We need the backing that carries five curling actuators along the backs of the digits of a right-hand therapy glove. Seen from above, x runs to the little finger and y to the fingertips.

Actuator roots and headings (positive to the left):
- thumb (-47.5, 26.5), 32°
- index (-20, 44), 6°
- middle (-1, 63), -3°
- ring (19.5, 52), -10.5°
- little (42, 44.5), -20°

Each has a 19 mm wide strip, glued on. Fingertip pockets, 28 mm wide and 58 mm long with 14 mm round noses, are sewn underneath. Their nose centres lie 106 mm (thumb), 152.8 mm (long fingers) and 124.4 mm (little finger) from the roots.

The thumb rolls 45° outward about a line 17 mm inside its middle, the little finger 8° about a line 15 mm inside. The rear edge is sewn to the hand cloth, 49 mm along the thumb, through (-12, 94), and 52 mm along the little finger.

It bends up to 200° with each stroke and must not lengthen along the digits. 20,000 a year.

The cloth has to curl with the strips but keep its length under them. I use 2 mm faced neoprene with its stretch laid across the fingers.

It is one cut from the rear seam to all five tips, so no seam crosses a digit beyond that rear edge. The outline is flat, and a steel-rule die cuts it from the roll at 20,000 a year.

One cut has only one direction of stretch, and that is square to the hand, not to the thumb and little finger. These head 32° and 20° off, so the bare cloth would take up sin² 32° = 28% and sin² 20° = 12% of its stretch along their length, and both could lengthen, which they must not. Before their strips go on, a woven polyester tape without stretch, 15 mm wide and 0.2 mm thick, is therefore glued along the middle of each, from the rear edge to the pocket's nose centre. The strip covers it with 2 mm to spare on each side, where its glue fills the 0.2 mm step down to the cloth.

The bands of the three long fingers are 25 mm wide at the webs, which leaves 3 mm of cloth on each side of a 19 mm strip. They widen to 28 mm where the pockets begin, to match the pocket edge, and end in the same 14 mm round nose. Shallow curved webs join neighbouring fingers.

The thumb and little finger are creased down to the sides of the hand at a 4 mm outer radius, on the lines about which they roll. The creases run clear of the strips, which so lie flat, and end at the webs.

The part in build123d (millimetres):

```python
"""Back panel. One cut from the zigzag seam to all five fingertips."""

import math
from build123d import *

DIGITS = {  # root x, root y, heading, outward roll, short gaps, summed flexion
    "thumb": (-47.5, 26.5, 32, -45, 2, 150),
    "index": (-20, 44, 6, 0, 4, 200),
    "middle": (-1, 63, -3, 0, 4, 200),
    "ring": (19.5, 52, -10.5, 0, 4, 200),
    "little": (42, 44.5, -20, 8, 3, 180),
}
FOLD_PITCH, FOLD_CLEAR = 2.5, 0.2
RING_L = 8
NECK_L = RING_L / 2
ROOT_L = 18
CLOTH = 2  # faced neoprene, its stretch across the fingers
STAY_W, STAY_T = 15, 0.2  # woven polyester tape without stretch, glued on under the strips of the thumb and the little finger
BAND_W, TIP_W, TIP_FLARE = 25, 28, 8
POCKET_L = 58
CREASE, CREASE_R = {"thumb": 17, "little": 15}, 4  # from an outer digit's middle to where the cloth falls away from the back of the hand
SEAM = {"thumb": 49, "little": 52}  # where the zigzag seam meets the outer digits
SEAM_CROWN = (-12, 94)
THUMB_WEB = [(-46, 100), (-58.5, 97.5)]
WEB_ENDS = {"index": (68, 105), "middle": (86, 93), "ring": (102, 82)}  # where the webs end, on a finger's left and right edge
OUTER_WEBS = {"thumb": (78, 87, 95), "little": (88, 89, 91)}  # where a web enters the crease, leaves it, and meets the digit's edge
WEB_DIP = 3.5


def point(place, x=0, y=0, z=0):
    return (place * Pos(x, y, z)).position


def side(digit):
    """+1 for the little finger, whose panel falls away to the right; -1 for the thumb."""
    return math.copysign(1, DIGITS[digit][3])


def frame(digit):
    """On the glove: origin under the actuator's root, y along the digit, z away from the hand."""
    x, y, heading, roll = DIGITS[digit][:4]
    inward = -side(digit) * CREASE.get(digit, 0)
    return Location((x, y, 0), (0, 0, heading)) * Pos(inward, 0, 0) * Rot(0, roll, 0) * Pos(-inward, 0, 0)


def crease(digit):
    """In the plane of the back of the hand: origin on the line about which an outer digit is rolled, y along it."""
    return frame(digit) * Pos(-side(digit) * CREASE[digit], 0, 0) * Rot(0, -DIGITS[digit][3], 0)


def setback(digit):
    """From that line to where the cloth's bend begins."""
    return CREASE_R * math.tan(math.radians(abs(DIGITS[digit][3]) / 2))


def plan_point(place, x, y):
    return tuple(point(place, x, y))[:2]


def folds(digit):
    return [5, *[4] * DIGITS[digit][4], 5, 6]


def gap(count):
    return count * FOLD_PITCH + 2 * FOLD_CLEAR


def span(count):
    return gap(count) + 2 * NECK_L


def root_length(digit):
    return RING_L if DIGITS[digit][3] else ROOT_L


def stations(digit):
    """Where the strip holds the actuator, along the digit; the last is the pocket's nose centre."""
    first = root_length(digit) - NECK_L
    return [first + sum(map(span, folds(digit)[:k])) for k in range(len(folds(digit)) + 1)]


def flat_cloth(outline, thickness=CLOTH):
    with BuildPart() as cloth:
        extrude(outline, amount=thickness, dir=(0, 0, -1))
    return cloth.part


def seam_points(inward=0):
    left, right = [plan_point(crease(digit), -side(digit) * inward * setback(digit), SEAM[digit]) for digit in CREASE]
    return left, SEAM_CROWN, right


def pocket_start(digit):
    return stations(digit)[-1] + TIP_W / 2 - POCKET_L


def back_outline():
    """The back of the hand between the two creases, with the three long fingers and the webs."""
    left, _, right = seam_points(1)
    thumb, here = [plan_point(crease(digit), -side(digit) * setback(digit), OUTER_WEBS[digit][0]) for digit in CREASE]
    with BuildSketch(mode=Mode.PRIVATE) as outline:
        with BuildLine():
            ThreePointArc(*seam_points(1))
            Line(right, here)
            for digit in reversed(WEB_ENDS):
                nose = stations(digit)[-1]
                near, far = [[plan_point(frame(digit), hand * x, y) for x, y in ((BAND_W / 2, web), (TIP_W / 2, pocket_start(digit)), (TIP_W / 2, nose))]
                             for hand, web in zip((1, -1), WEB_ENDS[digit][::-1])]
                SagittaArc(here, near[0], WEB_DIP)
                Polyline(*near)
                ThreePointArc(near[-1], plan_point(frame(digit), 0, nose + TIP_W / 2), far[-1])
                Polyline(*far)
                here = far[0]
            web = ThreePointArc(here, *THUMB_WEB)
            TangentArc(web @ 1, thumb, tangent=web % 1)
            Line(thumb, left)
        make_face()
    return outline.sketch


def outer_outline(digit):
    """The cloth of the thumb or the little finger beyond its crease, in the digit's frame."""
    hand, nose, inner, (_, web, edge) = side(digit), stations(digit)[-1], setback(digit) - CREASE[digit], OUTER_WEBS[digit]
    corners = [(-TIP_W / 2, nose), (-TIP_W / 2, edge), (inner, web), (inner, SEAM[digit]), (BAND_W / 2, SEAM[digit]),
               (BAND_W / 2, pocket_start(digit) - TIP_FLARE), (TIP_W / 2, pocket_start(digit)), (TIP_W / 2, nose)]
    with BuildSketch(mode=Mode.PRIVATE) as outline:
        with BuildLine():
            sides = Polyline(*[(hand * x, y) for x, y in corners])
            ThreePointArc(sides @ 1, (0, nose + TIP_W / 2), sides @ 0)
        make_face()
    return outline.sketch


def stay(digit):
    """The tape that keeps an outer digit's cloth from lengthening, from the rear edge to the pocket's nose centre."""
    with BuildSketch(mode=Mode.PRIVATE) as outline:
        with Locations((0, SEAM[digit])):
            Rectangle(STAY_W, stations(digit)[-1] - SEAM[digit], align=(Align.CENTER, Align.MIN))
    return Pos(0, 0, STAY_T) * flat_cloth(outline.sketch, STAY_T)


def crease_bend(digit):
    """The bend between the two, ending in the slanted edge of the web."""
    enters, leaves, _ = OUTER_WEBS[digit]
    centre = crease(digit) * Pos(-side(digit) * setback(digit), SEAM[digit], -CREASE_R)
    with BuildPart(mode=Mode.PRIVATE) as bend:
        for share in (0, 0.5, 1):
            with BuildSketch(Plane(centre * Rot(0, share * DIGITS[digit][3], 0) * Pos(0, 0, CREASE_R) * Plane.YZ.location)):
                Rectangle(enters + share * (leaves - enters) - SEAM[digit], CLOTH, align=(Align.MIN, Align.MAX))
        loft()
    return bend.part


with BuildPart() as panel:
    add(flat_cloth(back_outline()))
    for digit in CREASE:
        add([crease_bend(digit), frame(digit) * flat_cloth(outer_outline(digit)), frame(digit) * stay(digit)])

result = panel.part
```
